- Job: the fixed nut of a micrometer screw, with its play adjustable over years of use.
- Datum: rear end of the steel barrel that holds it, z = 0, positive to the rear.
- Barrel: bore Ø10.5, 12.3 deep with a 0.3 chamfer at its mouth, outside Ø12.95.
- Spindle: M8 × 0.5 thread, always present from z = −7.9 to 11.35. It is lapped to this nut.
- Scale sleeve: Ø14.8 outside, Ø13 bore, ends at z = −0.15 and must be kept from sliding off.
- Adjusting ring: internal M11 × 0.5 thread, z = 3 to 8.5, then a cone closing to Ø9.2 at z = 11.5.
- A thimble with a Ø15 bore passes over everything; its floor comes to z = 12.8.
- Load: 940 N to the rear when the screw is forced.
- Oiled. 5,000 needed yearly.

Thrust tries to pull this nut out of its barrel, so the press fit decides the front half. The seat is 10.54 mm, 0.04 tight, and 12 mm long with a tapered lead-in. About 65 MPa on 336 mm² at friction 0.13 holds 2.8 kN, three times the load. There is no thread inside the seat, where pressing would close it; the bore there is 8.2 mm.

The thread runs the 11.5 mm behind. A flange 14 mm across and 1.5 mm thick retains the sleeve and still passes inside the thimble.

Three 1 mm slits, open at the rear, make fingers. The M11 × 0.5 thread on them carries the adjusting ring, whose cone bears on the nut's matching cone, 10.2 to 9.2 mm over 3 mm, and closes the fingers as play grows.

Phosphor bronze runs well on hardened steel and springs back. The nut is turned, tapped, slit and tumbled.

The part in CadQuery (millimetres):

```python
"""Main nut. z = 0 is its front end, 12 mm in front of the barrel's rear end; z runs to the rear."""

import cadquery as cq

SCREW_D = 8  # M8 x 0.5 measuring thread
NUT_TIGHT = 0.04
EDGE, LEAD_IN = 0.3, 1.5
NUT_SEAT_D, NUT_SEAT_L = 10.5, 12
NUT_L, NUT_OD, FLANGE_END = 23.5, 14, 13.5
NUT_CLEAR_D = 8.2  # no thread lies inside the seat, where the press fit would close it
TAIL_D, TAIL_CORE_D, TAIL_THREAD = 11, 10.2, (15.3, 19.5)  # M11 x 0.5, eight turns
CONE_L, CONE_END_D = 3, 9.2
SLITS, SLIT_W = 3, 1


def half_section(*points):
    """A profile to revolve about Z, from (diameter, z) corners."""
    return cq.Workplane("XZ").polyline([(d / 2, z) for d, z in points]).close()


seat, (start, end) = NUT_SEAT_D + NUT_TIGHT, TAIL_THREAD
lead_in = (TAIL_D - TAIL_CORE_D) / 2
nut = half_section(
    (NUT_CLEAR_D, 0), (seat - EDGE, 0), (seat, LEAD_IN), (seat, NUT_SEAT_L), (NUT_OD, NUT_SEAT_L), (NUT_OD, FLANGE_END),
    (TAIL_CORE_D, FLANGE_END), (TAIL_CORE_D, start), (TAIL_D, start), (TAIL_D, end), (TAIL_CORE_D, end + lead_in),
    (TAIL_CORE_D, NUT_L - CONE_L), (CONE_END_D, NUT_L), (SCREW_D, NUT_L), (SCREW_D, NUT_SEAT_L), (NUT_CLEAR_D, NUT_SEAT_L),
).revolve(360, (0, 0, 0), (0, 1, 0))

slit = (
    cq.Workplane("YZ", origin=(0, 0, NUT_L))
    .slot2D(2 * (NUT_L - start) + SLIT_W, SLIT_W, 90)
    .extrude(NUT_OD / 2)
)
for i in range(SLITS):
    nut = nut.cut(slit.rotate((0, 0, 0), (0, 0, 1), i * 360 / SLITS))

result = nut
```
